Each cabin has two front doors, and every door has an upright on its hinge side and one on its free side. One design should do for all four, so 80 a year.

A door is 994 mm high and 45 mm thick. Its top and bottom rails are 45 mm square and end against the uprights' inner edges, flush with the door's ends. Each has an M8 button-head screw in the middle of its end, head 14 mm, driven with a 5 mm key. Between the rails, a 6 mm sheet in an 8 mm rubber channel ends in the upright.

Hinges, 347 mm above and below mid-height, and a handle with two M6 screws 120 mm apart go on the outside. The inside faces glass dust and shuts against rubber. Someone may pull the handle with 300 N while the door is locked at its top.

The door's thickness and rails point to 45 x 45 slotted profile, sawn from 6063-T6 to 994 mm. The sheet's channel fits in the inner edge's slot. The outer face's slot takes nuts for hinges and handle wherever they sit, so hinge-side and free-side uprights stay identical.

I use the version with one closed face and turn that face inwards. It gives the rubber a smooth surface and leaves no slot for glass dust on the door's inside. The free edge's slot still gets dust, through the 6 mm gap between the two shut doors. It needs a snap-in cover strip for slot 8, put in once the rails are screwed on.

The only machining is two 7 mm holes across the profile, 22.5 mm from each end. The rails' screw heads sit in the slot, and the key reaches them through these holes.

A 300 N pull at mid-height, 474.5 mm below the lock on the top rail's middle, bends the upright with 142 N m at most. On about 14.6 cm⁴ that is 22 MPa, which this alloy bears easily.

The model, in CadQuery:

```python
"""Front door stile. One end lies at z = 0 and mid-height at z = 497; +x faces into the cabin."""

import cadquery as cq

CORE = 6.8  # tap drill
P = 45  # profile with 8 mm slots and M8 cores, anodised as sold
SLOT, SLOT_LIP, SLOT_DEPTH, SLOT_SKIN, SLOT_WIDE, KEY_HOLE = 8.2, 4.5, 14.5, 2, 26, 7
TABLE, ROOF = 900, 1990
LINTEL = ROOF - 2 * P
DOOR_GAP = 3
HEIGHT = LINTEL - TABLE - 2 * DOOR_GAP

# Slotted profile, 45 along x and y, smooth on its +x face
face, wide, floor = P / 2, SLOT_WIDE / 2, P / 2 - SLOT_DEPTH
room = [(face - SLOT_SKIN, wide), (wide + 2.2, wide), (floor, floor - 2.2)]
lip = [(face + 1, SLOT / 2), (face - SLOT_LIP, SLOT / 2), (face - SLOT_LIP, 7), (face - SLOT_SKIN, 7)]


def both(half):
    return half + [(x, -y) for x, y in half[::-1]]


slot = cq.Workplane("XY").polyline(both(lip + room)).close().extrude(HEIGHT)
hollow = cq.Workplane("XY").polyline(both(room)).close().extrude(HEIGHT)
core = cq.Workplane("XY").circle(CORE / 2).extrude(HEIGHT)
corners = cq.Workplane("XY").rarray(P - 9.5, P - 9.5, 2, 2).rect(5.5, 5.5).extrude(HEIGHT)

stile = cq.Workplane("XY").rect(P, P).extrude(HEIGHT).edges("|Z").fillet(2)
for angle in (90, 180, 270):
    stile = stile.cut(slot.rotate((0, 0, 0), (0, 0, 1), angle))
stile = stile.cut(hollow).cut(core).cut(corners)

key_holes = (
    cq.Workplane("XZ")
    .pushPoints([(0, P / 2), (0, HEIGHT - P / 2)])
    .circle(KEY_HOLE / 2)
    .extrude(P, both=True)
)

result = stile.cut(key_holes)
```
